- End rib of a drone's removable outer wing, where it meets a nylon fitting on the centre wing. Two per aircraft, 100 a year.
- Datum: leading edge and chord plane; y aft, z up.
- Skins: chord 384; in units of c = 377.6 mm from y 1.0, upper Bézier (0,0) (0,.04) (.06,.1) (.26,.115) (.5,.11) (.7,.066); lower (0,0) (0,−.022) (.06,−.0374) (.22,−.031); both then straight to (1,0).
- Held in the rib: joiner tube 30 mm at (143, 15), spar 18 mm at (110, 6), socket 30 × 14 mm at (236, 12).
- Pins on the fitting: 8 mm at (45, 10) and (290, 8), setting the wing's angle; a 12 mm lock pin at (178, 14).
- Lock fork runs 4 mm outboard of the joint face.
- Load at 3 g: 330 N of lift, 43 mm ahead of the joiner. Surfaces up to 50 °C.

Crews slide this rib on and off its pins throughout the aircraft's life, and plywood holes would wear. It is laser-cut from aluminium, 4 mm thick, which fills the space up to the lock fork.

The joiner carries the bending. The two pins only stop the wing twisting: 330 N × 43 mm = 14 N m, or about 58 N on each pin over their 245 mm spacing.

The pins run in slots 9.6 mm long and 8.2 mm high. The height sets the angle. The length lets the nylon fitting grow: the farther pin stands 147 mm from the joiner and moves about 0.4 mm in 30 °C. The lock pin's hole has 0.5 mm of play, so it never fights the joiner.

Ten millimetres of metal remain between joiner and spar. Three windows save weight. The edge stays 0.2 mm inside the skins for a flexible bond.

The part in build123d (millimetres):

```python
"""Root rib."""

from build123d import *

GLUE = 0.1
RIB_BOND = 0.2
CHORD, TIP_CHORD, TIP_SWEEP = 385, 180, 61
PANEL = 1404
SKIN = 0.8
LAND = 6
UPPER = ((0, 0), (0, 0.04), (0.06, 0.1), (0.26, 0.115), (0.5, 0.11), (0.7, 0.066))  # nose curve; straight from there on
LOWER = ((0, 0), (0, 0.022), (0.06, 0.0374), (0.22, 0.031))
JOINER, OUTER_SPAR = (143, 15, 30), (110, 6, 18)
ROOT_RIB = 4
ROOT_PINS = ((45, 10), (290, 8))
PIN_D = 8
PIN_SLOT = (PIN_D + 1.6, PIN_D + 0.2)  # long and wide: the pins set the incidence, and float along the chord as the nylon pylon grows
PLUG, PLUG_SIZE = (236, 12), (30, 14)
LOCK = (178, 14)
LOCK_PIN_D = 12
LOCK_PLAY = 0.5
ADD = Mode.ADD
CUT = Mode.SUBTRACT
ON_BASE = (Align.CENTER, Align.CENTER, Align.MIN)


def rod(d, a, b, mode=ADD):
    a, b = Vector(a), Vector(b)
    with Locations(Plane(a, z_dir=b - a)):
        Cylinder(d / 2, (b - a).length, align=ON_BASE, mode=mode)


def bore(d, a, b):
    rod(d, a, b, CUT)


def slab(w, h, r, z0, z1, at=(0, 0), plane=Plane.XY, mode=ADD):
    """A rectangle with round corners, from z0 to z1."""
    with BuildSketch(plane.offset(z0)) as outline:
        with Locations(at):
            RectangleRounded(w, h, r)
    extrude(outline.sketch, z1 - z0, dir=plane.z_dir, mode=mode)


def prism(points, plane, start, end, mode=ADD, r=0):
    with BuildSketch(plane.offset(start)) as outline:
        Polygon(*points, align=None)
        if r:
            fillet(outline.vertices(), r)
    extrude(outline.sketch, end - start, dir=plane.z_dir, mode=mode)


def solve(f, lo, hi):
    """Where f changes sign between lo and hi."""
    for _ in range(40):
        mid = (lo + hi) / 2
        lo, hi = (mid, hi) if (f(mid) > 0) == (f(lo) > 0) else (lo, mid)
    return (lo + hi) / 2


def spline(points, tangents=None, steps=None):
    return Edge.make_spline([Vector(p) for p in points], tangents, parameters=steps or list(range(len(points))), scale=False)


def lines(*points):
    return [Edge.make_line(a, b) for a, b in zip(points, points[1:])]


def bezier(shape, t):
    while len(shape) > 1:
        shape = [(a[0] + t * (b[0] - a[0]), a[1] + t * (b[1] - a[1])) for a, b in zip(shape, shape[1:])]
    return Vector(*shape[0])


class Foil:
    """A panel's sections. Offsets count outward from the inside of its skin."""

    def __init__(self, upper, lower, chord, taper=0.0, sweep=0.0):
        self.shape, self.root, self.taper, self.sweep = {1: upper, -1: lower}, chord, taper, sweep

    def chord(self, x):
        return self.root - self.taper * x

    def nose(self, x):
        return self.sweep * x

    def at(self, x, fraction):
        return self.nose(x) + fraction * self.chord(x)

    def height(self, x, y, side):
        shape, c = self.shape[side], self.chord(x) - SKIN - LAND
        s = (y - self.nose(x) - SKIN) / c
        if s >= shape[-1][0]:
            return side * c * shape[-1][1] * (1 - s) / (1 - shape[-1][0])
        return side * c * bezier(shape, solve(lambda t: bezier(shape, t).X - s, 0, 1)).Y

    def flank(self, x, side, off, stop=None):
        shape, c, y0 = self.shape[side], self.chord(x) - SKIN - LAND, self.nose(x) + SKIN
        rates = [(b[0] - a[0], b[1] - a[1]) for a, b in zip(shape, shape[1:])]
        points, steps = [], 12
        for k in range(steps + 1):
            p, t = bezier(shape, k / steps) * c, bezier(rates, k / steps).normalized()
            points.append(Vector(x, y0 + p.X - off * t.Y, side * (p.Y + off * t.X)))
        ends = [Vector(0, r[0], side * r[1]) * (c * len(rates) / steps) for r in (rates[0], rates[-1])]
        last = points[-1]
        end = Vector(x, y0 + c, side * off) if stop is None else Vector(x, stop, last.Z + (stop - last.Y) * ends[1].Z / ends[1].Y)
        return [spline(points, ends), Edge.make_line(last, end)], points[0], end

    def skin(self, x, side, outside=SKIN, inside=0.0):
        (outer, a, b), (inner, c, d), end = self.flank(x, side, outside), self.flank(x, side, inside, self.at(x, 0.92) if inside else None), self.at(x, 1)
        return Wire([*outer, *lines(b, (x, end, side * outside), (x, end, 0), *([(x, d.Y, 0)] if inside else []), d), *inner, *lines(c, a)])

    def outside(self, x, off=SKIN):
        (upper, _, a), (lower, _, b), end = self.flank(x, 1, off), self.flank(x, -1, off), self.at(x, 1)
        return Wire([*upper, *lines(a, (x, end, off), (x, end, -off), b), *lower])

    def inside(self, x, off=-GLUE, stop=None):
        stop = stop or self.at(x, 0.93)
        (upper, _, a), (lower, _, b) = self.flank(x, 1, off, stop), self.flank(x, -1, off, stop)
        return Wire([*upper, *lines(a, b), *lower])


OUTER = Foil(UPPER, LOWER, CHORD, (CHORD - TIP_CHORD) / PANEL, TIP_SWEEP / PANEL)


def tube_hole(tube, x0, x1, play=2 * GLUE):
    y, z, d = tube
    bore(d + play, (x0, y, z), (x1, y, z))


def rib_window(foil, x, y0, y1, x0, x1, web=6):
    """A lightening hole between y0 and y1 that leaves web above and below."""
    points = [(y, foil.height(x, y, side) - side * web) for y, side in ((y0, -1), (y1, -1), (y1, 1), (y0, 1))]
    low = min(points[2][1] - points[1][1], points[3][1] - points[0][1])
    prism(points, Plane.YZ, x0, x1, CUT, r=min(6, low / 2 - 1))


def plate(wire, x, t):
    """A section at x, as a plate about x = 0."""
    extrude(Face(wire).moved(Pos(-x, 0, 0)), t / 2, both=True)


t = ROOT_RIB
with BuildPart() as p:
    plate(OUTER.inside(t, -RIB_BOND), t, t)
    for tube in (JOINER, OUTER_SPAR):
        tube_hole(tube, -t, t)
    for at in ROOT_PINS:
        slab(*PIN_SLOT, PIN_D / 2, -t, t, at, Plane.YZ, CUT)
    bore(LOCK_PIN_D + LOCK_PLAY, (-t, *LOCK), (t, *LOCK))
    slab(PLUG_SIZE[0] + 2 * GLUE, PLUG_SIZE[1] + 2 * GLUE, 3, -t, t, PLUG, Plane.YZ, CUT)
    for y0, y1 in ((57, 93), (197, 214), (258, 279)):
        rib_window(OUTER, t, y0, y1, -t, t)

result = p.part
```
